Five electronic units, 0.9 kg together, have to stand upright on a shelf at z = 142 mm in a closed robot cabinet with its ceiling at 372.8 mm. One face, at y = 30 mm, carries a circuit board on M3 screws at x 189, 253 and 317, z 176 and 224, with 6 mm of air behind it, a modem on M4 at (348,165) and (348,259), and a converter on M4 at (200,272) and (288,272); the other face carries two warm motor drivers, standing out 42 mm, on M4 at x 226 and 322, z 161 and 279. The shelf has M4 threads at x 190, 275 and 358, y 83, the robot brakes at up to 13 m/s² along x, and 200 are built a year.

Two faces in use and warm drivers point to one upright aluminium sheet, which spreads their heat as well as carrying them. I use 5052-H32, 2 mm thick, because it folds without cracking and takes clinched fasteners. It stays bare for heat contact.

One fold makes an L: the upright is 192 mm long and 156 mm high, which takes in every screw and leaves over 70 mm below the ceiling. The foot runs 62 mm under the driver side. The drivers reach to y 74, so screws at y 83 can be driven from above past them.

Braking acts along the sheet, its stiff direction. If the weight acted across it, 8.8 N at 80 mm would give only about 6 MPa at the fold.

All holes are laser-cut in the flat. Six of 4.2 mm take clinched standoffs, eight of 4 mm take clinched M4 studs, and three of 4.5 mm fix the foot. With studs pressed in, each unit is mounted from its own side.

The part in FreeCAD (millimetres):

```python
"""Board plate."""

import math

import FreeCAD as App
import Part
from FreeCAD import Vector

PLATE = 2
CLEAR = {3: 3.4, 4: 4.5, 5: 5.5, 6: 6.6, 8: 9}
STANDOFF_D = 4.2
SHELF_Z = 142
PANEL_FROM, PANEL_TO, PANEL_Y, PANEL_TOP, PANEL_FOOT = 178, 370, 30, 298, 62
PANEL_BOLTS = [(x, PANEL_Y + 53) for x in (190, 275, 358)]
BOARD_AT = (253, 200)
BOARD_BOLTS = [(a * 64, b * 24) for a in (-1, 0, 1) for b in (-1, 1)]
EAR = 7  # screw holes beyond the case of a bought module
MODEM, CONVERTER, DRIVER = (40, 80, 24), (36, 74, 24), (75, 104, 34)
MODEM_AT, CONVERTER_AT, DRIVERS_AT = (348, 212), (244, 272), [(226, 220), (322, 220)]  # (x, z)


def ears(at, size, lying=False):
    reach = size[1] / 2 + EAR
    return [(at[0] + a * reach, at[1]) if lying else (at[0], at[1] + a * reach) for a in (-1, 1)]


FRONT_STUDS = ears(MODEM_AT, MODEM) + ears(CONVERTER_AT, CONVERTER, lying=True)
BACK_STUDS = [p for at in DRIVERS_AT for p in ears(at, DRIVER)]


def bore(shape, d, depth, points, direction):
    return shape.cut([Part.makeCylinder(d / 2, depth, p, direction) for p in points])


def folded(x, points, gauge, radius=None):
    """Section of a bent sheet: one face runs through the points, the metal lies to their left."""
    radius = radius or gauge
    (_, top), (y, z), (end, _) = points
    # centre of the bend
    cy, cz = y + gauge + radius, z + gauge + radius

    def line(a, b):
        return Part.LineSegment(Vector(x, *a), Vector(x, *b)).toShape()

    def bend(a, r, b):
        m = r * math.sqrt(0.5)
        return Part.Arc(Vector(x, *a), Vector(x, cy - m, cz - m), Vector(x, *b)).toShape()

    return Part.Face(Part.Wire([
        line((y, top), (y, cz)),
        bend((y, cz), radius + gauge, (cy, z)),
        line((cy, z), (end, z)),
        line((end, z), (end, z + gauge)),
        line((end, z + gauge), (cy, z + gauge)),
        bend((cy, z + gauge), radius, (y + gauge, cz)),
        line((y + gauge, cz), (y + gauge, top)),
        line((y + gauge, top), (y, top)),
    ]))


line = [(PANEL_Y, PANEL_TOP), (PANEL_Y, SHELF_Z), (PANEL_Y + PANEL_FOOT, SHELF_Z)]
plate = folded(PANEL_FROM, line, PLATE).extrude(Vector(PANEL_TO - PANEL_FROM, 0, 0))
plate = bore(plate, CLEAR[4], PLATE, [Vector(x, y, SHELF_Z) for x, y in PANEL_BOLTS], Vector(0, 0, 1))
standoffs = [Vector(BOARD_AT[0] + x, PANEL_Y, BOARD_AT[1] + z) for x, z in BOARD_BOLTS]
plate = bore(plate, STANDOFF_D, PLATE, standoffs, Vector(0, 1, 0))
studs = [Vector(x, PANEL_Y, z) for x, z in FRONT_STUDS + BACK_STUDS]
plate = bore(plate, 4, PLATE, studs, Vector(0, 1, 0))

result = plate
Part.show(result)
```
